A quadcopter motor sits in a mount that grips only its upper half. The cap closes the lower end, covers the leads and stops the motor dropping out. Heights are along the motor's axis from the boom's axis, up positive.
- Motor: can 7.0 mm in diameter, lower face at −14.2. Two 0.5 mm leads leave that face and must turn up towards the boom.
- Mount: underside at −4.9. On the boom side it has a way 1.5 mm wide, reaching 5.6 from the motor's axis, and outside it a window from −3.85 to −2.3, out to 6.4.
- The cap goes on from below, by hand, and comes off for a motor change.
- When the toy is packed, four such pods point inward at 90° to each other, and their axes meet at −20.5. Each must stay in its own quarter.
- Yearly need: 400,000.

Packing sets the outline. A cup 8.5 mm in diameter with its end at −16.8 would cross into the next quarter at its corner, so the end edge has a 1.2 mm round. That leaves about 0.2 mm between neighbours.

The cup grips the can over about 3.9 mm. Below it, a 5.8 mm recess leaves 1.8 mm of height in which the leads turn into a channel in the spine.

Above the spine a strap 0.8 mm thick carries the tongue and barb. The barb must bend inward 0.6 mm to pass up the mount's way, which strains the strap by 1.5 × 0.8 × 0.6 / 5.35² = 2.5 %. PA6 takes that; ABS would be near its limit.

It is injection moulded, with halves that draw sideways out of the windows between the ribs and one slide for the bore.

The model, in CadQuery:

```python
"""Motor cap. Ribbed cup over the motor's brush end; its spine covers the leads and latches in the mount, which makes the motor captive."""

import math
import cadquery as cq

DRAFT = 1.0
MOTOR_D = 7
MOTOR_Z = -14.2
MOTOR_GRIP = 0.08
POD_FLOOR, POD_ROUND, WINDOW_X = 0.8, 1.2, (-2.3, 2.5)
MOUNT_D = 9.6
MOUNT_BOTTOM = -4.9
CAP_D, CAP_BOTTOM, CAP_TOP, CAP_SLOTS, CAP_SEAT_D = 8.5, -16.8, -10, ((-14.9, -13.7), (-12.4, -11.2)), 5.8
SPINE_W, SPINE_X, SPINE_END, LEAD_WAY_W, LEAD_WAY_X = 2.8, 5.5, -9, 1.4, 4.6
LATCH_T, LATCH_W, LATCH_Z, LATCH_H, BARB, LATCH_PLAY = 0.8, 1.2, -3.65, 1.15, 0.7, 0.2


def tan(angle):
    return math.tan(math.radians(angle))


def prism(length, width, height, draft=DRAFT):
    """A drafted block of length by width at z = 0 that narrows over height, upward or downward."""
    less = 2 * abs(height) * tan(draft)
    return (
        cq.Workplane("XY")
        .rect(length, width)
        .workplane(offset=height)
        .rect(length - less, width - less)
        .loft(ruled=True)
    )


def windows(slots):
    """Slots through both sides of a motor's cage, drafted from the middle."""
    cutters = cq.Workplane("XY")
    for low, high in slots:
        cutter = prism(WINDOW_X[1] - WINDOW_X[0], high - low - 0.1, MOUNT_D / 2 + 1, -DRAFT)
        for angle in (90, -90):
            cutters = cutters.union(
                cutter.rotate((0, 0, 0), (1, 0, 0), angle).translate((sum(WINDOW_X) / 2, 0, (low + high) / 2))
            )
    return cutters


def cap_bore():
    """The seat of the motor's brush end, the room in which its leads turn, and their channel."""
    r, floor = (MOTOR_D - MOTOR_GRIP) / 2, CAP_BOTTOM + POD_FLOOR
    lead_way = prism(LEAD_WAY_X - 0.1, LEAD_WAY_W - 0.1, SPINE_END - floor, -DRAFT / 2)
    return (
        cq.Workplane("XZ")
        .polyline([(0, floor), (CAP_SEAT_D / 2, floor), (CAP_SEAT_D / 2, MOTOR_Z), (r, MOTOR_Z), (r, CAP_TOP - 0.3), (r + 0.3, CAP_TOP),
                   (r + 0.3, SPINE_END), (0, SPINE_END)])
        .close()
        .revolve(360, (0, 0, 0), (0, 1, 0))
        .union(lead_way.translate((-LEAD_WAY_X / 2, 0, floor)))
    )


shoulder = MOUNT_BOTTOM - LATCH_PLAY

cup = (
    cq.Workplane("XY", origin=(0, 0, CAP_BOTTOM))
    .circle(CAP_D / 2)
    .extrude(CAP_TOP - CAP_BOTTOM)
    .faces("<Z")
    .edges()
    .fillet(POD_ROUND)
    .cut(windows(CAP_SLOTS))
)

spine = (
    cq.Workplane("XZ")
    .moveTo(-2.6, CAP_BOTTOM)
    .lineTo(POD_ROUND - SPINE_X, CAP_BOTTOM)
    .tangentArcPoint((-SPINE_X, CAP_BOTTOM + POD_ROUND), relative=False)
    .lineTo(-SPINE_X, SPINE_END)
    .lineTo(-2.6, SPINE_END)
    .close()
    .extrude(SPINE_W / 2, both=True)
)

neck = cq.Workplane("XY", origin=(-SPINE_X, 0, SPINE_END)).box(
    LATCH_T, SPINE_W, shoulder - SPINE_END, centered=(False, True, False)
)

# tongue and barb
latch = (
    cq.Workplane("XZ")
    .polyline([(-SPINE_X, shoulder), (LATCH_T - SPINE_X, shoulder), (LATCH_T - SPINE_X, LATCH_Z + LATCH_H), (-SPINE_X, LATCH_Z + LATCH_H),
               (-SPINE_X - BARB, LATCH_Z), (-SPINE_X, LATCH_Z)])
    .close()
    .extrude(LATCH_W / 2, both=True)
)

result = cup.union(spine).cut(cap_bore()).union(neck).union(latch)
```
